A small indoor quadcopter needs a lid that closes its body and the upper half of its four propeller guards. Lamp strips inside the guards, from radius 25.8 and up to z 31.7, must shine through it. Heights are from the floor, plan positions from the craft's centre, in mm.

- Lower frame: seam at z 32.5. One quarter of its outline runs (51.5, 0), (66.3, 12.5), (66.3, 50.5), (46.7, 66.3), (14, 66.3), (0, 55.5); the others mirror it.
- Its duct walls end at z 30.8, radius 25.25 to 25.8, about (±36, ±36).
- Screws 1.4 x 4 come from below through seats at z 29, at (±42, 0), (0, ±46) and (±58.5, ±53.5). Heads bear at z 28. The four seats on the centre lines are recesses 0.6 deep, 2.95 across at the floor, and locate the lid.
- Propellers 46 across turn at z 31 and go on from above.
- Electronics reach z 32.5 within the outline (±7, -23), (±18.5, -8), (±18.5, 8), (±7, 23), (±3, 31); the nose points to -y.
- Highest point: z 45.
- The craft may fall 1.5 m.
- 100,000 a year.

The lid must be light, let light through and survive falls. Milky polypropylene does all three, and at this volume it is injection moulded.

The roof is 0.9 mm thick. A spine arches up to z 40 along the middle and, with its side wings, stiffens the thin deck. Round each propeller, facets lead from the many-sided rim into a bore of 25 mm radius. A lip about 0.7 mm thick runs down to z 30.8 and meets the frame's duct wall there. Its lower outer edge is bevelled, so it slides past the light strips when the shell is lowered.

Eight round bosses reach down to the seats at z 29. They are 2.8 mm across at the tip and thicken toward the roof for draft. Their 1.1 mm pilots suit the 1.4 mm screws, which reach 3 mm into them. No screw shows from above.

CAD program (CadQuery, mm):

```python
"""Upper shell."""

import math
import cadquery as cq

ARM = 36  # motor axis from each centre line
OUTLINE = [(51.5, 0), (66.3, 12.5), (66.3, 50.5), (46.7, 66.3), (14, 66.3), (0, 55.5)]
ROOF = 0.9
WALL = 0.8
SEAM = 32.5
DECK = 34.5
SHELL_SIDE = [(SEAM, 0.3), (SEAM + 0.4, 0.3), (DECK, 2.2)]
SHELL_ROOM = [(SEAM - 1, 1.1), (SEAM + 0.1, 1.1), (DECK - ROOF, 2.35)]
CREST = 3.2  # the funnels of the ducts begin so far inside the outline
THROAT_R = 25
LIP_BACK_R = 25.72
DUCT_SEAM = 30.8
MOUTH = 32.6
DECK_CREASES = [(7.5, 48), (12.5, 9), (32, 0.6), (47.3, 0.6)]
SPINE = [(0, 12.3, 4.6, 40), (14, 11.3, 4.6, 40), (28, 9.6, 4.8, 39.4), (40, 8.1, 5.6, 37.5), (50.5, 7, 6.3, 35)]  # y, half width at the foot and the top, height
WING = [(6, 11, 7.6, 37.9), (30.5, 0.9, 0.5, 34.7)]  # x, then as for the spine
INTAKE, INTAKE_DEEP = (17.2, 28.4, 3.7), (20, 34.5)  # the three-sided dent in each wing: x of its base and tip, half width; x and height of its point
SCOOP_TIP, SCOOP_MOUTH, SCOOP_HALF = (27, 39.45), (50.8, 34.6), 5.4  # the V in nose and tail: y and height of each end
STRUT_TURN = 20
ROTORS = [("front left", 1, -1, -1, 44), ("rear left", 1, 1, 1, -41), ("rear right", -1, 1, -1, 44), ("front right", -1, -1, 1, -26)]
SMALL_PILOT = 1.1
RING_SCREW_R, RING_SCREW_TURN = 28.5, 38  # radius and angle from a duct's centre, in its outer corner and outside the light strip
BODY_SCREWS = [(42, 0), (-42, 0), (0, 46), (0, -46)]
BOSS_JOINT = 29
BOSS_D = 2.8


def slope(degrees):
    return math.tan(math.radians(degrees))


def polar(r, degrees, centre=(0, 0)):
    return centre[0] + r * math.cos(math.radians(degrees)), centre[1] + r * math.sin(math.radians(degrees))


def both_sides(half):
    """A whole outline from its right half, which runs from -y to +y."""
    return [*half, *[(-x, y) for x, y in half[::-1] if x]]


def inset(points, step):
    """An anticlockwise polygon with every side moved inward."""
    moved = []
    for a, b, c in zip(points[-1:] + points[:-1], points, points[1:] + points[:1]):
        p, q = (cq.Vector(u[1] - v[1], v[0] - u[0]).normalized() for u, v in ((a, b), (b, c)))
        corner = cq.Vector(b[0], b[1]) + (p + q) * (step / (1 + p.dot(q)))
        moved.append((corner.x, corner.y))
    return moved


def level(points, z):
    return cq.Wire.makePolygon([cq.Vector(x, y, z) for x, y in points], close=True)


def ruled(*wires):
    return cq.Workplane(obj=cq.Solid.makeLoft(list(wires), True))


def turned(profile):
    """A profile of (radius, height) turned about z."""
    return cq.Workplane("XZ").polyline(profile).close().revolve(360, (0, 0, 0), (0, 1, 0))


def post(d, z0, z1, draft=0.8):
    """A round post, d across at its free end z0, that grows toward its root z1."""
    return turned([(0, z0), (d / 2, z0), (d / 2 + abs(z1 - z0) * slope(draft), z1), (0, z1)])


def pilot(d, z0, z1, draft=0.0):
    """A cored hole with a lead-in at its mouth z0."""
    mouth = z0 + math.copysign(0.3, z1 - z0)
    return turned([(0, z0), (d / 2 + 0.2, z0), (d / 2, mouth), (d / 2 - abs(z1 - mouth) * slope(draft), z1), (0, z1)])


def at(places, shape):
    return cq.Workplane("XY").pushPoints(places).eachpoint(lambda place: shape.val().moved(place))


PLAN = both_sides([(x, -y) for x, y in OUTLINE[:0:-1]] + OUTLINE)
PLAN_CORNERS = slice(len(OUTLINE), len(OUTLINE) + 4)  # the four outer corners of one duct
PODS = [
    cq.Location((sx * ARM, sy * ARM, 0), (0, 0, 1), math.degrees(math.atan2(-sy * slope(STRUT_TURN), -sx)))
    for _, sx, sy, _, _ in ROTORS
]
RING_SCREWS = [(sx * x, sy * y) for x, y in [polar(RING_SCREW_R, RING_SCREW_TURN, (ARM, ARM))] for _, sx, sy, _, _ in ROTORS]
SHELL_SCREWS = RING_SCREWS + BODY_SCREWS


def funnel(creases, z, r, circle_z, grow=0.0):
    """The facets that lead from the many-sided crest round a duct to its round bore."""
    corners = inset(inset(PLAN, CREST)[PLAN_CORNERS] + creases, -grow)
    turns = [math.degrees(math.atan2(y - ARM, x - ARM)) for x, y in corners]
    point = lambda turn: cq.Vector(*polar(r, turn, (ARM, ARM)), circle_z)
    arcs = [
        cq.Edge.makeThreePointArc(point(a), point(a + (b - a) % 360 / 2), point(b))
        for a, b in zip(turns, turns[1:] + turns[:1])
    ]
    return ruled(level(corners, z), cq.Wire.assembleEdges(arcs))


def ridge_section(plane, foot, top, z, drop, crown):
    """A section of the spine or a wing: straight flanks and a top that is crowned on the spine and flat on a wing."""
    low, high = DECK - 0.3 - drop, z - drop
    foot, top = foot - drop / 4, top - drop / 4
    shoulder = high - crown * (z - DECK)
    section = plane.moveTo(top, shoulder).lineTo(foot, low).lineTo(-foot, low).lineTo(-top, shoulder)
    if crown:
        section = section.threePointArc((0, high), (top, shoulder))
    return section.close().val()


def scoop(drop):
    """The V that is sunk into the spine's end."""
    (y0, z0), (y1, z1), more = SCOOP_TIP, SCOOP_MOUTH, drop / 2
    ends = [(y0, z0 - drop, 0.05 + more), (y1, z1 - drop, SCOOP_HALF + more)]
    return ruled(*[
        cq.Wire.makePolygon([cq.Vector(*p) for p in ((-w, y, z), (w, y, z), (w + 3, y, z + 3), (-w - 3, y, z + 3))], close=True)
        for y, z, w in ends
    ])


def intake(drop):
    """The three-sided dent in a wing, carried on upward."""
    (base, tip, half), (x, z), ((x0, *_, z0), (x1, *_, z1)) = INTAKE, INTAKE_DEEP, WING
    point = cq.Vector(x, 0, z)
    rim = [cq.Vector(u, v, z0 + (z1 - z0) * (u - x0) / (x1 - x0)) - point for u, v in ((base, -half), (tip, 0), (base, half))]
    dent = ruled(*[cq.Wire.makePolygon([point + edge * share for edge in rim], close=True) for share in (0.08, 1.6)])
    return dent.translate((0, 0, -drop))


def shell_body(room=False):
    """The upper shell's outside, or the room under it."""
    side = SHELL_ROOM if room else SHELL_SIDE
    drop = ROOF * room
    bore, mouth = (LIP_BACK_R, MOUTH - 0.6) if room else (THROAT_R, MOUTH)
    rows = [(-y, *rest) for y, *rest in SPINE[:0:-1]] + SPINE
    ridge = cq.Solid.makeLoft([ridge_section(cq.Workplane("XZ", origin=(0, y, 0)), *row, drop, 0.08) for y, *row in rows])
    wing = ruled(*[ridge_section(cq.Workplane("YZ", origin=(x, 0, 0)), *row, drop, 0) for x, *row in WING])
    spine = (
        cq.Workplane(obj=ridge)
        .union(wing.mirror("YZ", union=True))
        .cut(scoop(drop).mirror("XZ", union=True))
    )
    body = ruled(*[level(inset(PLAN, step), z) for z, step in side])
    if not room:  # the funnels' walls dip below the seam
        body = body.union(
            cq.Workplane("XY", origin=(0, 0, SEAM))
            .polyline(inset(PLAN, SHELL_ROOM[0][1] + 0.2))
            .close()
            .extrude(-0.85)
        )
    funnels = (
        funnel(DECK_CREASES, DECK - WALL * room, bore, mouth, 0.3 * room)
        .mirror("YZ", union=True)
        .mirror("XZ", union=True)
    )
    return (
        body.cut(funnels)
        .cut(at(PODS, cq.Workplane("XY", origin=(0, 0, mouth)).circle(bore).extrude(-5)))
        .union(spine)
        .cut(intake(drop).mirror("YZ", union=True))
    )


room = shell_body(room=True).cut(at(SHELL_SCREWS, post(BOSS_D, BOSS_JOINT, SPINE[0][3])))

# the lips of the ducts, with a lead-in for the light strips
lip = turned([(THROAT_R, SEAM), (THROAT_R, DUCT_SEAM), (LIP_BACK_R - 0.15, DUCT_SEAM), (LIP_BACK_R, DUCT_SEAM + 0.3), (LIP_BACK_R, SEAM)])

shell = (
    shell_body()
    .cut(room)
    .union(at(PODS, lip))
    .union(at(SHELL_SCREWS, post(BOSS_D, BOSS_JOINT, SEAM)))  # screw bosses
    .cut(at(SHELL_SCREWS, pilot(SMALL_PILOT, BOSS_JOINT, SEAM + 0.4)))
)

result = shell
```
